The patient's feet ride on a sliding steel plate, and we need something on it that stops them from slipping off its front edge. 20 a year.

Measure from the plate's front edge. The plate is 444 mm wide and 6 mm thick, its corners are rounded to 12 mm, and it can be drilled and tapped. A rubber tread covers it from 34 mm back. A fixed wall stands 26.5 mm ahead of the edge when the plate is drawn in. Toes must not be caught there, so keep at least 50 mm between that wall and anything that stands more than 10 mm above the plate.

Shoes reach up to 100 mm above the plate, and a foot may push forward with 100 N at the top. The floor gets wet and is mopped.

An angle bent from one 3 mm sheet of 5052-H32 does this without welding, and the alloy stands wet floors under its paint. The upright is 130 mm high and as wide as the plate, 444 mm. Its front face stands 30 mm behind the plate's edge, which leaves 56 mm to the wall.

The 31 mm flange points forward, away from the shoes, so the screws are not underfoot. Three 5.5 mm holes, 150 mm apart, take M5 screws into the plate.

If 100 mm of the bend carries the 100 N push, it sees 13,000 / 150 = 87 MPa; in the H32 temper the sheet yields at about 160. The push also levers the flange about its front edge, 10 mm beyond the screws. That puts 13 N m / 10 mm = 1.3 kN on the three together.

Feet and a mopping hand can meet the upright's two top corners and the cut edges, so neither may be left sharp. Square front corners on the flange would also jut 3.6 mm past the plate's rounded ones. All four corners are therefore rounded to 10 mm, which keeps the flange within the plate, and all cut edges are broken by 0.3 mm ahead of painting.

The model, in CadQuery:

```python
"""Toe board. X runs back toward the shoes and Z up. The origin is on top of the plate, mid-width, at the upright's rear face, 33 mm behind the plate's front edge.
TOE_X and the x of TOE_SCREWS count from a point 708 mm ahead of that edge."""

import cadquery as cq

PEDAL_HALF = 222
TOE_X, TOE_H, TOE_T, TOE_FLANGE = 741, 130, 3, 31
TOE_SCREWS = [(TOE_X - 21, y) for y in (-150, 0, 150)]
TOE_CORNER, EDGE_BREAK = 10, 0.3  # the flange's corners stay within the plate's, which are rounded to 12

# The section of the bent sheet, with an inside bend radius of TOE_T
board = (
    cq.Workplane("XZ")
    .moveTo(-TOE_FLANGE, 0)
    .lineTo(-2 * TOE_T, 0)
    .tangentArcPoint((0, 2 * TOE_T), relative=False)
    .lineTo(0, TOE_H)
    .lineTo(-TOE_T, TOE_H)
    .lineTo(-TOE_T, 2 * TOE_T)
    .tangentArcPoint((-2 * TOE_T, TOE_T), relative=False)
    .lineTo(-TOE_FLANGE, TOE_T)
    .close()
    .extrude(PEDAL_HALF, both=True)
    .edges()
    .filter(lambda e: e.Length() < TOE_T + 1)  # only the four corners are as short as the sheet is thick
    .fillet(TOE_CORNER)
)

screws = (
    cq.Workplane("XY")
    .pushPoints([(x - TOE_X, y) for x, y in TOE_SCREWS])
    .circle(2.75)
    .extrude(TOE_T)
)

result = (
    board.cut(screws)
    .edges()
    .filter(lambda e: TOE_T + 1 < e.Length() < 2 * PEDAL_HALF - 1)  # all but the seams through the sheet and the lines of the bend
    .chamfer(EDGE_BREAK)
)
```
